- Carries the propeller and gear of one drone rotor at up to 8,300 rpm. 80 a year, in open, dry air.
- Datum: underside of the lower bush's flange, z up.
- Two oiled bronze bushes, bore 3 mm: z = 0 to 4 and 7.9 to 11.9.
- Below them, a 0.5 mm thrust washer with 0.3 mm end play, carried by a DIN 6799 clip of size 2.3, 0.6 mm thick.
- Gear: bore 3 mm, z = 12 to 16, teeth from z = 13, pitch radius 17.25 mm. It drives the propeller directly through pegs, with up to 0.075 N m.
- Propeller: hub plate from z = 29.5 to 32.5, held down by a second such clip. Its 3 mm bore has a flat 1.22 mm from the axis, so that shaft and propeller turn together.
- Lift: 4.6 N upward on the propeller.
- It goes in from below, and both clips must come off for service.

Since the pegs take the drive torque, the shaft only locates, bends and pulls. The tooth force is 0.075 / 0.01725 / cos 20° = 4.6 N, about 4.6 mm above the middle of the upper bush. That bends a 2.97 mm shaft to roughly 8 MPa, so strength does not choose the steel. Stainless 303 turns easily and does not rust in the open bushes.

The shaft is turned from bar, then ground to 2.97 mm, which leaves 0.03 mm for oil in the bushes.

Lift pulls the propeller against the upper clip, and the lower clip passes it through the washer to the bush. Each clip sits in a groove 2.3 mm across and 0.65 mm wide; the lift puts only 1.1 MPa on that core. Beyond each groove 1.2 mm of shaft remains. With the washer, its end play and the propeller's height, the length comes to 37 mm.

A flat ground over the top 5.5 mm, 1.2 mm from the axis, keys the propeller. It ends above the gear, whose bore stays on the full round.

The part in FreeCAD (millimetres):

```python
"""Rotor shaft. One clip holds the propeller. The other carries the thrust washer, which runs under the oiled flange of the lower bush.

Drawn upward from its lower end, which lies 2.65 mm below the brief's datum. BOSS_LOW and PROP_TOP count from a level 4 mm above that datum.
"""

import FreeCAD as App
import Part
from FreeCAD import Vector

LEAD_IN = 0.3
SHAFT_D = 2.97  # runs in bushes of 3
FLAT_X, FLAT_LENGTH = 1.2, 5.5  # the flat that keys the shaft to the propeller
BUSH_FLANGE = 1.5
BOSS_LOW = -2.5
END_PLAY = 0.3
SHIM_T = 0.5
PROP_TOP = 28.5
CLIP_GROOVE = 2.3
GROOVE_W = 0.65
SHAFT_END = 1.2
SHIM_Z = BOSS_LOW - BUSH_FLANGE - END_PLAY - SHIM_T
SHAFT_Z = SHIM_Z - GROOVE_W - SHAFT_END
SHAFT_LENGTH = PROP_TOP + GROOVE_W + SHAFT_END - SHAFT_Z

shaft = Part.makeCylinder(SHAFT_D / 2, SHAFT_LENGTH)
shaft = shaft.makeChamfer(LEAD_IN, [e for e in shaft.Edges if isinstance(e.Curve, Part.Circle)])

for z in (SHAFT_END, SHAFT_LENGTH - SHAFT_END - GROOVE_W):
    groove = Part.makeCylinder(SHAFT_D, GROOVE_W, Vector(0, 0, z))
    groove = groove.cut(Part.makeCylinder(CLIP_GROOVE / 2, GROOVE_W, Vector(0, 0, z)))
    shaft = shaft.cut(groove)

flat = Part.makeBox(SHAFT_D, SHAFT_D, FLAT_LENGTH, Vector(FLAT_X, -SHAFT_D / 2, SHAFT_LENGTH - FLAT_LENGTH))
shaft = shaft.cut(flat)

result = shaft
Part.show(result)
```
